Three gripper jaws, 120° apart, have to be driven in and out together by one air piston; this piece joins them. Measured along the axis from the gripper's face with the jaws open, it lies between a cover at 0.5 mm and a chamber floor at 7.3 mm, and travels 1.85 mm towards that floor. Each jaw has a T-slot 1.6 mm thick and 4.9 mm wide, with a 1.6 mm neck towards the axis. The slot slopes outward with depth at 40° to the axis, its mid-plane 1.1 mm outside a parallel line through the axis at the face. The drive passes through a 3 mm brass bush and a rubber seal to the piston, which rests on this piece at 14.4 mm and is held by an M1.6 × 4 screw through a 1 mm floor. The push reaches 75 N and the pull 37 N. It goes in from the jaw side, through openings 4.5 mm wide. From 5.7 mm to the chamber floor, the only room outside the 7.2 mm round chamber is a pocket behind each jaw, 3.6 mm wide and reaching 7 mm from the axis. We need 1,000 a year.

Hooks and rod are one piece, so no joint between them can work loose or tilt. It is turned from 16MnCr5, the three hooks are milled by indexing, and the piece is case-hardened and ground where it slides.

The star is 12 mm across and 4.4 mm deep, which leaves 0.3 mm to the cover and 0.25 mm to the floor at the ends of travel. Its arms are 3 mm wide, drop through the 4.5 mm openings and have 0.3 mm on each side in the 3.6 mm pockets. Each carries a rib 1.57 mm thick, for 0.03 mm of play, on a 1.2 mm web that runs clear of the jaw's neck. Grooves behind the ribs make room for the jaw's lips and the grinding wheel. Ramps of 20° catch those lips at assembly.

The rod is 2.97 mm in the 3 mm bush and has a 20° ramp at its end for the seal. The tip of that ramp, 2.57 mm across around the M1.6 thread, is its smallest section: 75 N on 3.2 mm² is 24 MPa.

The part in build123d (millimetres):

```python
"""Wedge."""

import math
from build123d import *

JAW_ANGLES = (90, 210, 330)
EDGE = 0.2
SEAL_RAMP = 20  # degrees, on the edges that an O-ring is pushed over
CORE = {1.4: 1.1, 1.6: 1.25, 2: 1.6, 2.5: 2.05, 3: 2.5}  # tap drills
HOOK_ANGLE = 40  # to the axis
HOOK_N = 1.1
HOOK_T = 1.6
HOOK_PLAY = 0.03
RIB_W, RIB_T, WEB_T = 3, HOOK_T - HOOK_PLAY, 1.2  # the ribs' faces clock the wedge, and the webs run clear
RIB_RAMP_S, RIB_RAMP = 6.4, 20  # start and degrees of the lead-in that catches the jaw's lips
WEDGE_D, WEDGE_TIP, WEDGE_BACK, WEDGE_FILLET = 12, 0.8, 5.2, 2.2
WEDGE_GROOVE_W, WEDGE_GROOVE_S = 2.6, 3.7  # behind each rib, for the jaw's lips and the grinding wheel
RUN_OUT_D, RUN_OUT_S, RUN_OUT_DEPTH = 2, 3.2, 0.15  # for that wheel
ROD_D, ROD_PLAY, ROD_END = 3, 0.03, 14.4
ROD_RELIEF_D, ROD_RELIEF_W = 2.7, 0.7  # run-out for the grinding wheel
SCREW_M = 1.6
ROD_THREAD = 3.6
ROD_DRILLED = 4.2
DOWN = (Align.CENTER, Align.CENTER, Align.MAX)
INNER = (Align.MIN, Align.CENTER, Align.MIN)


def outward(angle):
    return Vector(math.cos(math.radians(angle)), math.sin(math.radians(angle)), 0)


def ramp(rise):
    """The length of an O-ring's lead-in of that height."""
    return rise / math.tan(math.radians(SEAL_RAMP))


def slope(angle=0):
    """The direction of the hook of the jaw at that angle."""
    return outward(angle) * math.sin(math.radians(HOOK_ANGLE)) + Vector(0, 0, math.cos(math.radians(HOOK_ANGLE)))


def hook_plane(angle=0, s=0):
    """Square to the slope: its x is n, its z is s."""
    across = outward(angle + 90)
    return Plane(origin=slope(angle) * s, x_dir=across.cross(slope(angle)), z_dir=slope(angle))


def flank_plane(angle, t):
    """Parallel to an arm of the wedge, t to its side: its x is s, its y is n."""
    across = outward(angle + 90)
    return Plane(origin=across * t, x_dir=slope(angle), z_dir=across)


def turned(outline):
    """The section of a turned piece from its (radius, z) corners."""
    with BuildSketch(Plane.XZ) as section:
        Polygon(*outline, align=None)
    return section.sketch


def groove(r, root, z, width):
    """The corners of a turned groove that begins at z."""
    return [(r, z), (root, z), (root, z + width), (r, z + width)]


rod, arms = (ROD_D - ROD_PLAY) / 2, [angle - JAW_ANGLES[0] for angle in JAW_ANGLES]
with BuildPart() as wedge:
    with BuildSketch(Plane.XY.offset(WEDGE_TIP)) as star:
        with PolarLocations(0, len(arms)):
            Rectangle(WEDGE_D, RIB_W, align=(Align.MIN, Align.CENTER))
        fillet(star.vertices().sort_by_distance((0, 0, 0))[:len(arms)], WEDGE_FILLET)
        Circle(WEDGE_D / 2, mode=Mode.INTERSECT)
    extrude(amount=WEDGE_BACK - WEDGE_TIP)
    for angle in arms:
        # the rib's outer face pushes the jaw open
        with Locations(hook_plane(angle)):
            with Locations((HOOK_N + RIB_T / 2, 0)):
                Box(WEDGE_D, 2 * RIB_W, WEDGE_D, align=INNER, mode=Mode.SUBTRACT)
        # a groove on each side leaves the web, and the inner faces that pull the jaw shut; they end in ramps
        for side in (-1, 1):
            with BuildSketch(flank_plane(angle, side * WEB_T / 2)):
                with Locations((WEDGE_GROOVE_S + WEDGE_D / 2, HOOK_N - RIB_T / 2 - WEDGE_GROOVE_W / 2)):
                    SlotCenterToCenter(WEDGE_D, WEDGE_GROOVE_W)
                with Locations((RUN_OUT_S, HOOK_N - RIB_T / 2 + RUN_OUT_DEPTH - RUN_OUT_D / 2)):
                    Circle(RUN_OUT_D / 2)
                with Locations((RIB_RAMP_S, HOOK_N - RIB_T / 2)):
                    Rectangle(RIB_W, RIB_T, rotation=RIB_RAMP, align=(Align.MIN, Align.MAX))
            extrude(amount=side * RIB_W, mode=Mode.SUBTRACT)
    revolve(turned([
        (0, WEDGE_BACK), *groove(rod, ROD_RELIEF_D / 2, WEDGE_BACK, ROD_RELIEF_W)[1:], (rod, ROD_END - ramp(EDGE)), (rod - EDGE, ROD_END), (0, ROD_END),
    ]), Axis.Z)
    with Locations((0, 0, ROD_END)):
        Cylinder(SCREW_M / 2, ROD_THREAD, align=DOWN, mode=Mode.SUBTRACT)
        Cylinder(CORE[SCREW_M] / 2, ROD_DRILLED, align=DOWN, mode=Mode.SUBTRACT)

result = wedge.part
```
